- Hinge pin for a guard door; one at the bottom, one at the top.
- Datum: the outer face of a fixed steel lug, 7.94 mm thick, with a 16 mm reamed hole. An M5 thread in the lug, 15 mm from the hole's axis, is free to keep the pin in.
- The door has a plastic insert with a 16.1 mm bore, 28 mm deep. It starts at the lug's inner face at the bottom, and 3 mm beyond it at the top.
- The door can rise by those 3 mm and must stay on both pins. It comes off only when the pins are drawn outward.
- Load: 3.4 kN sideways on each pin when someone forces the open door against its stops.
- Hosed nightly. 96 a year.

The pin has to go in from outside and stay there, so it is a headed pin turned from 304. Its shank is 15.95 mm and slides into the reamed hole by hand. At 30 mm long it reaches 22 mm past the lug, so the door keeps 19 mm of pin even when lifted by its full 3 mm.

The 3 mm head is 42 mm across, wide enough for one 5.5 mm hole 15 mm off the axis. A single M5 screw there stops the pin from dropping out and from turning, so wear stays in the plastic insert.

The top pin is worse off, because the insert starts 3 mm away: 3,400 × 12.5 / 398 = 107 MPa, about half of yield. A 1 mm chamfer leads the tip into the insert.

The model, in build123d:

```python
"""Pivot pin. A screw through its head keeps it in the lug."""

from build123d import *

CLEAR = {2: 2.2, 2.5: 2.7, 3: 3.4, 4: 4.5, 5: 5.5, 6: 6.6, 8: 9, 10: 11, 12: 13.5}
PIN_D = 16
PIN_HEAD = (42, 3)
PIN_KEEPER = 15
FIT = 0.05
HOLE_TABLE = []   # each drilled hole of the pieces built so far, as on a drawing


def top(z):
    return Plane.XY.offset(z)


def recess(plane, d, depth, spots=((0, 0),), mode=Mode.SUBTRACT):
    with BuildSketch(plane) as circles:
        with Locations(*spots):
            Circle(d / 2)
    extrude(circles.sketch, -depth, mode=mode)


def listed(plane, spots, **hole):
    HOLE_TABLE.extend(dict(at=plane.from_local_coords(p), along=-plane.z_dir, **hole) for p in spots)


def drill(plane, spots, d, depth, kind="drill"):
    """Through holes; kind "ream" for H7, "flat" for a counterbore."""
    recess(plane, d, depth, spots)
    listed(plane, spots, kind=kind, d=d, depth=depth)


def outline(points, plane=Plane.XY):
    """A face through corners (u, v); a third size rounds that corner."""
    with BuildSketch(plane) as sketch:
        with BuildLine():
            Polyline(*[p[:2] for p in points], close=True)
        make_face()
        for u, v, radius in [p for p in points if len(p) > 2]:
            fillet(sketch.vertices().sort_by_distance((u, v, 0))[0], radius)
    return sketch.sketch


def turned(*points, mode=Mode.ADD):
    """Revolves corners (diameter, z) about Z; a third size chamfers that corner."""
    corners = []
    for k, (d, z, *edge) in enumerate(points):
        here = Vector(d / 2, z)
        near = [Vector(p[0] / 2, p[1]) for p in (points[k - 1], points[(k + 1) % len(points)])]
        corners += [here + (p - here).normalized() * edge[0] for p in near] if edge else [here]
    revolve(outline([(c.X, c.Y) for c in corners], Plane.XZ), Axis.Z, mode=mode)


d, t = PIN_HEAD
with BuildPart() as pin:
    turned((0, -t), (d, -t, 0.5), (d, 0), (PIN_D - FIT, 0), (PIN_D - FIT, 30, 1), (0, 30))
    drill(top(0), [(PIN_KEEPER, 0)], CLEAR[5], t)

result = pin.part
```
